A spray head hangs from the carriage of a vertical axis. Design the upright that joins the two. Datum: the middle of the carriage's face.

Neighbours:
- The carriage's face is 78 mm wide and 100 mm high, with M5 holes at ±32.5 mm across and ±38 mm up and down. Two 4 mm dowels stand out of it at ±32.5 mm, at mid-height. Only a land 13 mm wide along each side of the face bears; in the 52 mm channel between them runs a cover strip, 7.8 mm or more behind the face.
- A level ledge carries the head. It bolts on from below, 108 mm under the datum, by two M5 screws at ±26 mm, 6 mm ahead of the carriage's face.
- A stiffening rib stands on the ledge, in the centre plane, against this part's front. It has M4 threads 35 and 85 mm under the datum.

The nozzle's tip is 205 mm under the datum. Head and tools weigh 40 N and load the part with up to 5 N m in any direction. The carriage moves sideways at 4 m/s², so low mass counts. 60 a year.

Strength is no issue here; stiffness is. A plate as wide as the carriage, 78 mm, and 12 mm thick has I = 78 x 12³ / 12 = 11,200 mm⁴. From the lower carriage screws to the ledge are 70 mm, and 5 N m tilts that length by 5,000 x 70 / (69,000 x 11,200) = 0.00045 rad. The plate bows as it tilts, as if it turned about the middle of that length, so the tip, 97 mm under the ledge's seat, moves by 0.00045 x (97 + 70 / 2) = 0.06 mm. A thicker plate would add moving mass, so I leave the rest to the rib and give it a flat seat.

Twelve millimetres also suits the ledge's M5 threads in the lower edge, with 3.5 mm of metal on each side.

The carriage screws are sunk from the front, clear of the rib. The rib's M4 screws come from behind and are sunk too, well clear of the cover strip. The upper one ends up over the carriage's channel, where no key reaches it; the rib therefore goes on first. Two dowel holes bring the plate back to the same place after service.

It is milled from aluminium flat bar in three set-ups, from the front, the back and the lower edge, and anodised.

The model, in FreeCAD:

```python
"""Front plate."""

import FreeCAD as App
import Part
from FreeCAD import Vector

UP = Vector(0, 0, 1)
FRONT = Vector(0, -1, 0)
BACK = Vector(0, 1, 0)
PITCH = {3: 0.5, 4: 0.7, 5: 0.8, 6: 1, 8: 1.25, 10: 1.5, 12: 1.75, 16: 2}
CORE = {3: 2.5, 4: 3.3, 5: 4.2, 6: 5, 8: 6.8, 10: 8.5, 12: 10.2, 16: 14}
CLEAR = {3: 3.4, 4: 4.5, 5: 5.5, 6: 6.6, 8: 9}
COUNTERBORE = {3: 6.5, 4: 8, 5: 9.5, 6: 11}
SINK = {3: 3.5, 4: 4.5, 5: 5.5, 6: 6.5}
DOWEL, LEAD_IN = 4, 0.4
CARRIAGE_HALF = 39
LAND_X = 38
LAND_Y = 32.5
PLATE = 12  # thickness of this plate, and of the ledge
FRONT_LOW = -108
FRONT_TOP = 49
RIB_SCREWS = (-85, -35)
LEDGE_SCREW = 26


def both(v):
    return (-v, v)


def grid(xs, ys, zs):
    """Points at every x, y and z; a single number stands for a list of one."""
    xs, ys, zs = (v if isinstance(v, (list, tuple)) else [v] for v in (xs, ys, zs))
    return [Vector(x, y, z) for x in xs for y in ys for z in zs]


def holes(shape, points, into, d, depth):
    for point in points:
        shape = shape.cut(Part.makeCylinder(d / 2, depth, point, into))
    return shape


def tapped(shape, points, into, size, depth):
    """Blind threads; the tap drill runs on for three pitches."""
    shape = holes(shape, points, into, size, depth)
    return holes(shape, points, into, CORE[size], depth + 3 * PITCH[size])


def counterbored(shape, points, into, size, through):
    shape = holes(shape, points, into, CLEAR[size], through)
    return holes(shape, points, into, COUNTERBORE[size], SINK[size])


def seat(shape, point, into, d, depth):
    """A bore that fits, with its lead-in."""
    shape = holes(shape, [point], into, d, depth)
    return shape.cut(Part.makeCone(d / 2 + LEAD_IN, d / 2, LEAD_IN, point, into))


def dowel_holes(shape, points, into, depth):
    """The first locates; the second, a tenth wider, only keeps the piece from turning."""
    for point, d in zip(points, (DOWEL, DOWEL + 0.1)):
        shape = seat(shape, point, into, d, depth)
    return shape


def mirrored(half):
    """An outline that is symmetric about its first coordinate's zero."""
    return [*half, *[(-x, z) for x, z in reversed(half)]]


FRONT_LAND = grid(both(LAND_Y), -PLATE, both(LAND_X))
FRONT_DOWELS = grid(both(LAND_Y), 0, 0)
LEDGE_SCREWS = grid(both(LEDGE_SCREW), -PLATE / 2, FRONT_LOW)


def make_front_plate():
    outline = mirrored([(CARRIAGE_HALF, FRONT_LOW), (CARRIAGE_HALF, FRONT_TOP - 3), (CARRIAGE_HALF - 3, FRONT_TOP)])
    points = [Vector(x, 0, z) for x, z in outline]
    plate = Part.Face(Part.makePolygon(points + points[:1])).extrude(FRONT * PLATE)
    plate = counterbored(plate, FRONT_LAND, BACK, 5, PLATE)
    plate = dowel_holes(plate, FRONT_DOWELS, FRONT, PLATE)
    plate = counterbored(plate, grid(0, 0, RIB_SCREWS), FRONT, 4, PLATE)
    plate = tapped(plate, LEDGE_SCREWS, UP, 5, 11)
    return plate


result = make_front_plate()
Part.show(result)
```
